Six flat coils of an ironless motor must become one stiff blade, joined to an aluminium head that takes their thrust of 215 N; this part binds them. The coils, 26 x 68 x 6.5 mm with an eye of 6 x 48 mm, at a pitch of 28 mm, rise 9 mm into the head, which is 190 mm long and has a groove 11 mm deep below, 6.5 mm wide between its liners, and one of 10.3 x 4.8 mm above for a circuit board, joined by three 6 mm holes 56 mm apart. Twelve sleeved holes of 2.5 mm and one of 4 mm take the leads of coils and sensors up to the board, and the motor's lead leaves the upper groove by a 3.5 mm hole in the head's side, 88 mm from the middle. The blade runs in a magnet gap of 8 mm with a 0.1 mm film on each face, the track's foot lies 64 mm below the head, windings may reach 110 °C, and 50 are needed a year.

Something must flow round windings, leads and sensors and then set hard without iron or eddy currents. Epoxy filled with alumina does this, and the filler helps the heat out. It must be a hot-cured grade with its glass transition above 110 °C, since one that sets at room temperature goes soft well below that. It is cast under vacuum, so that no bubbles stay between the wires. At 50 a year a simple mould is enough.

The blade is 6.5 mm thick, exactly as thick as the coils. With film it measures 6.7 mm and leaves 0.65 mm of air a side. Resin over the coils' faces would use up that air, so the film insulates them instead. It also closes the coils' eyes, which the part leaves free of resin.

Round the coils stands a rim of 3 mm at the ends and below. The blade is thus 172 mm long and reaches 62 mm under the head, about 2 mm short of the track's foot.

In the head the resin fills both grooves and encloses the board. It also fills the three holes, and these plugs key it against the thrust with 215 / (3 x 28) = 2.6 N/mm² of shear, even if it should come loose from the metal.

The part in CadQuery (millimetres):

```python
"""Y forcer."""

import cadquery as cq


def row(count, pitch, middle=0):
    return [middle + (k - (count - 1) / 2) * pitch for k in range(count)]


Y_MOTOR = dict(pole=21, coils=6, coil=(26, 6.5, 68), eye=6, head=(190, 16, 22), wire=0.63, board=19.2)
COIL_TOP = 9
BLADE_RIM = 3
BOARD_RIM = 3
BOARD_PLAY = 0.15
CROWN_SEAT = 11
UNDER_BOARD = 2
RESIN_KEY = 6
PHASE_BOARD_T = 0.8
COIL_LEADS = (-5, 5)
THERMISTOR_T = 2
THERMISTOR_WIRE = 0.65
GROOVE_Y = 88
MOTOR_LEAD_D = 3.5

ON_BASE = (True, True, False)


def coil_middles(motor):
    return row(motor["coils"], motor["pole"] * 4 / 3)


def coil_leads(motor):
    return [(x + lead, 0) for x in coil_middles(motor) for lead in COIL_LEADS]


def thermistor_body(motor):
    """Three sensors in series on the crowns of the first three coils, one of each phase; foam on their backs keeps the cool spine off them. Two leads rise to the phase board."""
    crown, w, t = motor["eye"] - 4, motor["coil"][1], THERMISTOR_T
    x = coil_leads(motor)[0][0] - 5
    z = COIL_TOP + t / 2
    sensors = coil_middles(motor)[:3]
    wire = (
        cq.Workplane("XY", origin=(x, w / 2 - THERMISTOR_WIRE, CROWN_SEAT - THERMISTOR_WIRE))
        .box(sensors[-1] - x, THERMISTOR_WIRE, THERMISTOR_WIRE, centered=False)
    )
    leads = (
        cq.Workplane("XY", origin=(x, 0, z))
        .pushPoints([(0, -1.2), (0, 1.2)])
        .circle(THERMISTOR_WIRE / 2)
        .extrude(motor["board"] + PHASE_BOARD_T - z)
    )
    return (
        cq.Workplane("XY", origin=(0, 0, z))
        .pushPoints([(s, 0) for s in sensors])
        .box(crown, w, t)
        .union(cq.Workplane("XY", origin=(x, 0, z)).box(t, w, t))
        .union(wire)
        .union(leads)
    )


def coil_bodies(motor):
    w, t, h = motor["coil"]
    return (
        cq.Workplane("XZ", origin=(0, t / 2, COIL_TOP - h / 2))
        .pushPoints([(x, 0) for x in coil_middles(motor)])
        .rect(w, h)
        .extrude(t)
        .edges("|Y")
        .fillet((w - motor["eye"]) / 2 + 2)
    )


def phase_board(motor):
    """The resin flows round its ends."""
    length, w, _ = motor["head"]
    return (
        cq.Workplane("XY", origin=(0, 0, motor["board"]))
        .box(length - 2 * BOARD_RIM, w - 2 * BOARD_RIM + 2 * BOARD_PLAY, PHASE_BOARD_T, centered=ON_BASE)
    )


def blade_size(motor):
    """Its half length, its half thickness and its lower edge."""
    return motor["coils"] * motor["pole"] * 2 / 3 + 2, motor["coil"][1] / 2, COIL_TOP - motor["coil"][2] - BLADE_RIM


def spine_room(motor):
    """The grooves, and the holes between them in which the resin keys against the thrust."""
    length, w, h = motor["head"]
    board_groove = motor["board"] - UNDER_BOARD
    keys = (
        cq.Workplane("XY")
        .pushPoints([(x, 0) for x in row(motor["coils"] // 2, motor["pole"] * 8 / 3)])
        .circle(RESIN_KEY / 2)
        .extrude(h)
    )
    return (
        cq.Workplane("XY")
        .box(length, motor["coil"][1], CROWN_SEAT, centered=ON_BASE)
        .union(
            cq.Workplane("XY", origin=(0, 0, board_groove))
            .box(length, w - 2 * BOARD_RIM + 2 * BOARD_PLAY, h - board_groove, centered=ON_BASE)
        )
        .union(keys)
    )


def y_lead_way():
    """The end of the hole in the head's side for the motor's lead; it goes only 0.15 mm into the resin."""
    return (
        cq.Workplane("XZ", origin=(-GROOVE_Y, Y_MOTOR["head"][1] / 2, Y_MOTOR["board"]))
        .circle(MOTOR_LEAD_D / 2)
        .extrude(BOARD_RIM)
    )


def forcer_body(motor):
    """The alumina-filled resin round the coils: it fills the spine, and forms the blade that runs between the magnets."""
    half, t, low = blade_size(motor)
    blade = cq.Workplane("XY", origin=(0, 0, low)).box(2 * half, 2 * t, -low, centered=ON_BASE)
    lead_holes = (
        cq.Workplane("XY")
        .pushPoints(coil_leads(motor))
        .circle(motor["wire"] / 2)
        .extrude(motor["board"])
    )
    return (
        spine_room(motor)
        .union(blade)
        .cut(coil_bodies(motor))
        .cut(phase_board(motor))
        .cut(thermistor_body(motor))
        .cut(lead_holes)
    )


result = forcer_body(Y_MOTOR).cut(y_lead_way())
```
